This part closes each end of a cross trainer's front foot tube and is the wheel on which the machine rolls when tipped.

The tube is 60 mm outside and 57 mm inside, and its axis lies 34 mm above the floor. Measure from the tube's end. A screw head, 8 mm across, stands on the outside of the tube, centred 50 mm in; don't touch it. Inside the tube, a separate keeper stops the part from coming off. The keeper's flat face is 9.6 mm in from the end, on the axis, and a 4.2 mm tapping screw, reaching 10 mm past that face, must find its thread in your part.

It has to turn freely on the coated tube. When someone stands on one pedal it may carry 1,500 N. Floors are hard, indoor ones, wiped with household cleaners. We use 40,000 a year.

It must be wheel, plain bearing and end cap at once, so it is a single injection moulded cup in polypropylene, which slides on coated steel without grease and stands up to cleaners.

The outside is 68 mm across at the mouth, which matches the axis height of 34 mm, and tapers by 1 mm in diameter toward the closed end for draft. The bore is 60.4 mm at its floor and opens by half a degree a side, so it turns freely and leaves the mould. That leaves walls of about 3.3 mm under a 3 mm end.

The cup is 45 mm long. It covers just under 42 mm of tube and stops about 4 mm short of the screw head. Over that length, 1,500 N presses on the tube with only 1,500/(60 x 42) = 0.6 MPa.

A boss on the axis, 10 mm long, meets the keeper. Its 3.5 mm pilot hole is 11 mm deep, 1 mm more than the screw needs.

The part in CadQuery (millimetres):

```python
"""Front cap. Turns on the foot tube; a boss inside takes the keeper.

z runs outward along the tube's axis from the cap's mouth; the tube's end lies at z = 41.6.
"""

from math import radians, tan
import cadquery as cq

TUBE_D = 60
FRONT_CAP = (68, 45)
CAP_PLAY = 0.4
CAP_BOSS = 10
BIG_WALL = 3

screw = 4.2
draft = tan(radians(0.5))

d, length = FRONT_CAP
floor = length - BIG_WALL
bore = (TUBE_D + CAP_PLAY) / 2
boss = 8.4 / 2
# The cored hole that a tapping screw cuts its thread in.
pilot = round(0.83 * screw, 1) / 2
depth = CAP_BOSS + 1

# A profile of (radius, z) revolved about z.
result = (
    cq.Workplane("XZ")
    .polyline([
        (d / 2, 0),
        (d / 2 - 0.5, length),
        (0, length),
        (0, floor - CAP_BOSS + depth),
        (pilot - depth * draft, floor - CAP_BOSS + depth),
        (pilot, floor - CAP_BOSS),
        (boss, floor - CAP_BOSS),
        (boss + CAP_BOSS * draft, floor),
        (bore, floor),
        (bore + floor * draft, 0),
    ])
    .close()
    .revolve(360, (0, 0, 0), (0, 1, 0))
    .faces(">Z")
    .edges()
    .fillet(1.5)
)
```
